- Houses the soft beating valve of a suction pool cleaner. The space around the valve must be shut off from the pool.
- Datum: the mouth's face, measured along the axis toward the hose.
- Valve: sealing ribs of 35.7 mm diameter over the first 13 mm, and a 40.4 mm flange outside the mouth. From 25 mm on, it needs 38 mm clear to beat.
- Body bore at 33 mm: 62.7 mm diameter, narrowed to 56.2 on both flanks. Each flank has a hole, 5.6 by 8.6 mm at the bore, starting at 16 mm. Foot and side windows must be parted here.
- At 181 mm an O-ring, 48 by 2.5, seals in a 52.3 mm bore.
- At 189 mm a nut closes the end: thread 43 by 3, 12 mm long. Its lock ring has 12 round keys, radius 1.2 on 24.5 mm, over the last 4 mm.
- Load: 0.5 bar of suction inside. It must come out by hand, through the foot.
- 60,000 a year.

Two things call for PP: a thread that strips off its core, swelling the rim by 0.8 mm in 21.6, or 3.7 per cent, and catches that flex.

The tube is 189 mm long with 3.2 mm walls, so 0.5 bar stresses it by only 0.05 × 24 / 3.2 = 0.4 MPa. The mouth's 35 mm bore squeezes the valve's ribs by about 0.3 mm.

A collar at 33 mm fills the body's bore with 0.2 mm of play. It parts foot from windows, centres the tube and, following the flanks, keys it against turning.

From the collar two clips, 12 mm wide, run back toward the foot. Their barbs stand 1 mm into the flank holes. With 17 mm from root to barb and 3.2 mm of thickness at the root, the strain is 3 × 3.2 × 1 / (2 × 17²) = 1.7 per cent. The ends carry hooks to pull by.

The rim has 36 flutes for 12 keys, so the nut needs at most 10 degrees more to line up. A bead backs the O-ring from below.

The part in build123d (millimetres):

```python
"""Chamber. Its origin is the middle of the mouth's face, with z toward the hose. Stations count from 42 mm before that face."""

import functools
import math
from build123d import *

DRAFT, CORE_DRAFT = 1, 0.6
SIDE = Plane.ZX  # side view of the tube: (station, height)
PITCH, THREAD_DEPTH, THREAD_BASE, THREAD_CREST, THREAD_PLAY = 3, 0.8, 1.9, 0.7, 0.15
SEAM, TUBE_R, FLARE, WALL = 239, 29.2, 1.8, 3
SHOULDER, SEAT_R, GUIDE_R, WIDE_END, CHANNEL = 236, 26, 26.4, 196, 26
NUT_THREAD = 53
NUT_THREAD_L = 13
BODY_TOP = 259.5
NOSE_R = 24
WINDOW_FROM, WINDOW_TO, WINDOW_LOW, WINDOW_HIGH, WINDOW_ROUND, SCOOP_ROUND = 55, 213, -10.5, 23, 8, 14
LINER = 2.5
CLIP_AT, CATCH_W, BARB_L, BARB_H = 58, 8, 5, 1
MOUTH, MOUTH_R, THROAT_END, BELLY = 42, 17.5, 55, 72
CHAMBER_TOP, CHAMBER_R, CHAMBER_WALL, BAND_AT, BAND_H = 231, 24, 3.2, 211, 0.5
COLLAR = 75
COLLAR_T = 2.5
COLLAR_PLAY = 0.2
GATE_FLAT = 0.5
CLIP_W, CLIP_T, CLIP_END, CLIP_END_T, PULL_HOOK = 12, 3.2, 24, 2.2, 2.5
GLAND_AT = 221.4
BEAD_R = 25.7
MARK_AT, MARK, MARK_PITCH, MARK_FLOOR = 201, (3, 5), 25, 19
CARTRIDGE_THREAD, CARTRIDGE_THREAD_L, CARTRIDGE_THREAD_AT = 43, 12, 2.4
SPLINES, KEYS = 36, 12  # flutes of the chamber, and of the nut: it is tightened on until they line up, 10 degrees at most
SPLINE_R = 1.4
SPLINE_DEPTH = 0.9
SPLINE_L = 4
NUT_FROM = CHAMBER_TOP - CARTRIDGE_THREAD_L
FLANK = THREAD_BASE - (THREAD_BASE - THREAD_CREST) * (THREAD_DEPTH + THREAD_PLAY) / (2 * THREAD_DEPTH)  # from ridge to ridge of a tight thread


def slope(degrees):
    return math.tan(math.radians(degrees))


def tube_r(station):
    return TUBE_R + (SEAM - station) * slope(FLARE)


def guide_r(station):
    """The body's narrow bore, which guides the cartridge."""
    return GUIDE_R + (SHOULDER - station) * slope(CORE_DRAFT)


def chamber_r(station):
    return CHAMBER_R - max(NUT_FROM - station, 0) * slope(CORE_DRAFT)


def outline(points, plane=Plane.XY, round_by=0):
    with BuildSketch(plane) as sketch:
        with BuildLine():
            Polyline(*points, close=True)
        make_face()
        if round_by:
            fillet(sketch.vertices(), round_by)
    return sketch.sketch


def lathe(points, origin=0):
    """A half section from (radius, station) points, for a piece whose origin lies at that station; a third number rounds that corner."""
    with BuildSketch(Plane.XZ) as section:
        add(outline([(r, z - origin) for r, z, *_ in points]))
        for r, z, radius in (point for point in points if len(point) == 3):
            fillet(section.vertices().sort_by_distance((r, z - origin, 0))[0], radius)
    return section.sketch


def both_sides(half):
    return [*half, *((x, -y) for x, y in reversed(half) if y)]


def thread(major, start, turns, inside=False):
    """The ridge of a right-hand thread, turn by turn; its middle starts on +x at that height."""
    way = -1 if inside else 1
    root = major / 2 + (THREAD_PLAY if inside else -THREAD_DEPTH)
    crest, sunk, wide = root + way * THREAD_DEPTH, root - way * THREAD_DEPTH / 2, THREAD_BASE + (THREAD_BASE - THREAD_CREST) / 2
    with BuildPart() as turn:
        sweep(lathe([(sunk, -wide / 2), (crest, -THREAD_CREST / 2), (crest, THREAD_CREST / 2), (sunk, wide / 2)]), Edge.make_helix(PITCH, PITCH, root), is_frenet=True)
    return [Pos(Z=start + k * PITCH) * turn.part for k in range(turns)]


def window_outline(grow=0.0, to=WINDOW_TO, splay=0.0):
    low, high = WINDOW_LOW - grow, WINDOW_HIGH + grow
    with BuildSketch(SIDE) as sketch:
        Polygon((WINDOW_FROM - grow, low), (to, low - splay), (to, high + splay), (WINDOW_FROM - grow, high), align=None)
        fillet(sketch.vertices().sort_by(Axis.X)[:2], SCOOP_ROUND + grow)
        fillet(sketch.vertices().sort_by(Axis.X)[-2:], WINDOW_ROUND)
    return sketch.sketch


@functools.cache
def body_bore(less=0.0):
    """The room in the body: a wide cone, narrowed along both windows and at the O-ring's seat."""
    start, lead_in, spigot_r, plate = -20, WINDOW_TO + 2, NUT_THREAD / 2 - THREAD_DEPTH - WALL, BODY_TOP - WALL
    with BuildPart() as liners:
        extrude(window_outline(LINER + less, SEAM, (SEAM - WINDOW_FROM) * slope(CORE_DRAFT)), 50, both=True)
        channel = both_sides([(0, CHANNEL / 2 - less), (SEAM, CHANNEL / 2 - less - SEAM * slope(CORE_DRAFT))])
        extrude(outline([(y, z) for z, y in channel], Plane.YZ), 50, both=True, mode=Mode.SUBTRACT)
    with BuildPart() as bore:
        revolve(lathe([(0, start), (tube_r(start) - WALL - less, start), (tube_r(WIDE_END) - WALL - less, WIDE_END), (0, WIDE_END + 20)]), Axis.Z)
        add(liners.part, mode=Mode.SUBTRACT)
        revolve(lathe([(0, start), (guide_r(start) - less, start), (guide_r(lead_in) - less, lead_in), (SEAT_R + 0.2 - less, lead_in + 3), (SEAT_R - less, SHOULDER),
                       (spigot_r, SHOULDER), (spigot_r - 0.2, SEAM + NUT_THREAD_L - 1), (NOSE_R - WALL, plate), (0, plate)]), Axis.Z)
    return bore.part


def splines(count, top, length, play=0.0):
    """Round flutes down the rim of the chamber and the nut's head; less the play, the keys that lie in them."""
    with BuildPart() as flutes:
        with Locations((0, 0, top)):
            with PolarLocations(CHAMBER_R + SPLINE_R - SPLINE_DEPTH, count, 180 / KEYS):
                Cone(SPLINE_R - play - length * slope(CORE_DRAFT), SPLINE_R - play, length - play, align=(Align.CENTER, Align.CENTER, Align.MAX))
    return flutes.part


def chamber_bore():
    inner = CARTRIDGE_THREAD / 2 + THREAD_PLAY
    return [(MOUTH_R + 0.7, MOUTH), (MOUTH_R, MOUTH + 1), (MOUTH_R + 0.15, THROAT_END), (MOUTH_R + 1.4, THROAT_END + 2), (chamber_r(BELLY) - CHAMBER_WALL, BELLY),
            (CHAMBER_R - CHAMBER_WALL, NUT_FROM - 1.5), (inner, NUT_FROM - 0.5), (inner + 0.18, CHAMBER_TOP - 0.3), (inner + 0.4, CHAMBER_TOP)]


def clip_inside(station):
    """The flat inner face of a clip."""
    root, end = guide_r(COLLAR) - COLLAR_PLAY - CLIP_T, guide_r(CLIP_END) - COLLAR_PLAY - CLIP_END_T
    return root + (end - root) * (COLLAR - station) / (COLLAR - CLIP_END)


def clip():
    """It lies along the body's bore and covers the hole that its barb catches in. Its end stands out under the foot plate, with a hook to pull by."""
    root, hook, barb = COLLAR + 1, CLIP_END + PULL_HOOK, guide_r(CLIP_AT) + BARB_H
    face = lambda station: guide_r(station) - COLLAR_PLAY
    with BuildPart() as arm:
        revolve(lathe([(0, CLIP_END), (face(hook) + PULL_HOOK, CLIP_END, 0.8), (face(hook) + PULL_HOOK, hook - 0.2, 0.5), (face(hook), hook), (face(root), root), (0, root)]), Axis.Z)
        extrude(outline([(clip_inside(root), root), (barb + 5, root), (barb + 5, CLIP_END), (clip_inside(CLIP_END), CLIP_END)], Plane.YZ), CLIP_W, both=True, mode=Mode.INTERSECT)
        extrude(outline([(-CLIP_W / 2, root), (CLIP_W / 2, root), (CLIP_W / 2 - 0.6, CLIP_END), (0.6 - CLIP_W / 2, CLIP_END)], Plane.XZ), 40, both=True, mode=Mode.INTERSECT)
        sunk = face(CLIP_AT) - 0.5
        extrude(outline([(sunk, CLIP_AT + BARB_L + 0.5), (barb, CLIP_AT + 0.8), (barb, CLIP_AT), (sunk, CLIP_AT)], Plane.YZ), CATCH_W / 2 - 0.3, both=True)
    return arm.part


with BuildPart() as collar:  # fills the body's bore: it shuts the foot off from the windows, and centres and keys the cartridge
    add(body_bore(COLLAR_PLAY))
    revolve(lathe([(0, COLLAR), (tube_r(COLLAR), COLLAR), (tube_r(COLLAR), COLLAR + COLLAR_T - 0.8), (CHAMBER_R - 4, COLLAR + COLLAR_T + 0.5), (0, COLLAR + COLLAR_T + 0.5)]), Axis.Z, mode=Mode.INTERSECT)
    flat = tube_r(COLLAR) - WALL - COLLAR_PLAY - GATE_FLAT  # keeps the gate's stub off the body
    extrude(outline(both_sides([(flat, 0), (flat - CHANNEL / 2 * slope(DRAFT), CHANNEL / 2), (flat + WALL, CHANNEL / 2)])), SEAM, dir=(0, 0, 1), mode=Mode.SUBTRACT)
with BuildPart() as chamber:
    band = CHAMBER_R + BAND_H
    revolve(lathe([(0, MOUTH), (MOUTH_R + WALL - 0.3, MOUTH), (MOUTH_R + WALL, THROAT_END - 2), (chamber_r(BELLY), BELLY), (chamber_r(BAND_AT), BAND_AT), (band, BAND_AT + 0.3),
                   (band, GLAND_AT - 2), (BEAD_R, GLAND_AT - 1.2), (BEAD_R, GLAND_AT), (CHAMBER_R + 0.02, GLAND_AT, 0.4),
                   (CHAMBER_R - 0.08, CHAMBER_TOP - 0.3), (CHAMBER_R - 0.3, CHAMBER_TOP), (0, CHAMBER_TOP)], MOUTH), Axis.Z)
    add(splines(SPLINES, CHAMBER_TOP - MOUTH, SPLINE_L), mode=Mode.SUBTRACT)
    with Locations((0, 0, -MOUTH)):
        add(collar.part)
        add(clip())
        add(clip().mirror(Plane.XZ))
    revolve(lathe([(0, MOUTH), *chamber_bore(), (0, CHAMBER_TOP)], MOUTH), Axis.Z, mode=Mode.SUBTRACT)
    add(thread(CARTRIDGE_THREAD, NUT_FROM - MOUTH + CARTRIDGE_THREAD_AT + FLANK, 2, inside=True))
    for side in (Plane.XZ, Plane.XZ.rotated((0, 0, 180))):
        with BuildSketch(side.offset(MARK_FLOOR)):
            with Locations((0, MARK_AT - MOUTH)):
                with GridLocations(MARK_PITCH, 0, 2, 1):
                    Rectangle(*MARK)
        extrude(amount=CHAMBER_R - MARK_FLOOR, taper=-DRAFT, mode=Mode.SUBTRACT)

result = chamber.part
```
